The moving link of a robot bolts onto this piece, which also closes the front of the gear. The datum is the front face of the gear's output ring.

- Output ring: 85 mm outside; its 66 mm bore is 2.2 mm deep, with a 66 × 1 mm O-ring in the corner.
- Link: seats on the front, with sixteen M4 through to the gear on a 77 mm circle. It passes on 194 N m and a 200 N m tilting moment.
- Four M3 low-head screws, heads 5.5 × 2 mm, lie on the same circle every 90°, midway between M4 places. They hold the stack until the link is fitted and must not touch it.
- Cable tube: 30 mm, with a 41.5 × 2 mm flange flush with the front, eight M2 on a 36 mm circle, set in threadlocker, and a 30 × 1 mm O-ring.
- Inside the output ring, the gear's cam, flexible bearing and toothed sleeve start 2.5 mm behind the datum. They move against this piece and must not touch it.
- Grease behind must stay in.
- 1,000 pieces a year.

The torque crosses this piece by friction. Sixteen M4 at 3.6 kN and a friction of 0.15 hold 16 × 3.6 × 0.15 × 38.5 = 333 N m, against 194. The plate is only squeezed, so 3.5 mm of 6061-T6 is enough. It is turned from a slice of bar, then drilled, tapped and notched from the front.

A 65.97 mm pilot, 1.7 mm long, centres it in the output ring and closes the O-ring's corner. It ends 0.8 mm short of the gear's moving parts.

The M3 heads are 2 mm high. They lie in four notches 2.2 mm deep, open to the rim and 7 mm wide, so the link seats on the face and not on the heads. 1.3 mm of plate remains under each head.

In the middle, a 41.5 mm recess takes the tube's flange flush. A step of 32.8 × 0.8 mm below it holds the O-ring. The pilot also lengthens the M2 threads to 3.2 mm. They run through into the grease, outside the O-ring, so the threadlocker on the tube's screws must seal them.

CAD program (build123d, mm):

```python
"""Output plate.

z = 0 is the front face, where the link seats, and z runs toward the gear. The brief's datum, the front of the output ring, is at z = 3.5.
"""

from math import cos, hypot, radians, sin
from build123d import *

OUTPUT_D = 85
PLATE_T = 3.5
EDGE = 0.3
SLIP = 0.03
MOUTH = 0.5  # a chamfered hole is so much wider at its face
CLEAR = {2: 2.4, 2.5: 2.9, 3: 3.4, 4: 4.5}
GLAND_W = 1.4
GLAND_H = 0.8


def spaced(count, first=0):
    return [first + k * 360 / count for k in range(count)]


OUTPUT_PCD, NOTCH_FIRST = 77, 65
NOTCHES_AT = spaced(4, NOTCH_FIRST)
OUTPUT_HOLES_AT = spaced(16, NOTCH_FIRST + 11.25)
LOW_HEAD_H = 2  # DIN 7984 M3
NOTCH_W, NOTCH_H, NOTCH_R, PLATE_CHAMFER = 7, LOW_HEAD_H + 0.2, 2, 0.4  # the heads lie under the face that the link seats on
PILOT_D, PILOT_H, PLATE_BORE = 66, 1.7, 30.2  # the pilot lies in the gear's output ring
TUBE_D = 30
TUBE_FLANGE_D = 41.5
TUBE_FLANGE_T = 2
TUBE_PCD = 36
TUBE_SCREWS_AT = OUTPUT_HOLES_AT[::2]
PLATE_OUTSIDE = [(OUTPUT_D, 0, PLATE_CHAMFER), (OUTPUT_D, PLATE_T, EDGE), (PILOT_D - SLIP, PLATE_T), (PILOT_D - SLIP, PLATE_T + PILOT_H, EDGE)]
PLATE_INSIDE = [(TUBE_FLANGE_D, 0, EDGE), (TUBE_FLANGE_D, TUBE_FLANGE_T), (TUBE_D + 2 * GLAND_W, TUBE_FLANGE_T), (TUBE_D + 2 * GLAND_W, TUBE_FLANGE_T + GLAND_H),
                (PLATE_BORE, TUBE_FLANGE_T + GLAND_H), (PLATE_BORE, PLATE_T + PILOT_H, EDGE)]


def polar(r, angle):
    return r * cos(radians(angle)), r * sin(radians(angle))


def around(pcd, angles, z=0, front=False):
    """Places on a circle. Holes point toward the front face (-z), or with front, from it toward the gear (+z)."""
    return [Pos(*polar(pcd / 2, a), z) * Rot(180 * front, 0, 0) for a in angles]


def outline(corners):
    """Points (radius, z) round a closed section, with its chamfers."""
    points = []
    for k, (d, z, *cut) in enumerate(corners):
        if not cut:
            points.append((d / 2, z))
            continue
        for d1, z1, *_ in (corners[k - 1], corners[(k + 1) % len(corners)]):
            share = cut[0] / hypot((d1 - d) / 2, z1 - z)
            points.append((d / 2 + (d1 - d) / 2 * share, z + (z1 - z) * share))
    return points


def half_section(outside, inside):
    with BuildSketch(Plane.XZ) as sketch:
        Polygon(*outline(outside + inside[::-1]), align=None)
    return sketch.sketch


def plate_land():
    """The output face's outline, round the four screw notches."""
    with BuildSketch() as sketch:
        Circle(OUTPUT_D / 2)
        with PolarLocations(OUTPUT_PCD / 2 + NOTCH_W / 2, len(NOTCHES_AT), NOTCH_FIRST):
            SlotCenterToCenter(NOTCH_W, NOTCH_W, mode=Mode.SUBTRACT)
        mouths = [v for v in sketch.vertices() if hypot(v.X, v.Y) > OUTPUT_D / 2 - 0.01 and abs(v.Y) > 0.01]
        fillet(mouths, NOTCH_R)
    return sketch.sketch


with BuildPart() as plate:
    revolve(half_section([(OUTPUT_D, 0), *PLATE_OUTSIDE[1:]], PLATE_INSIDE), Axis.Z)
    with BuildSketch():
        Circle(OUTPUT_D / 2)
        add(plate_land(), mode=Mode.SUBTRACT)
    extrude(amount=NOTCH_H, mode=Mode.SUBTRACT)
    chamfer(plate.faces().sort_by(Axis.Z)[0].outer_wire().edges(), PLATE_CHAMFER)
    with Locations(*around(OUTPUT_PCD, OUTPUT_HOLES_AT, front=True)):
        CounterSinkHole(CLEAR[4] / 2, (CLEAR[4] + MOUTH) / 2, PLATE_T, 90)
    with Locations(*around(OUTPUT_PCD, NOTCHES_AT)):
        Hole(CLEAR[3] / 2)
    with Locations(*around(TUBE_PCD, TUBE_SCREWS_AT)):
        Hole(2 / 2)  # M2

result = plate.part
```
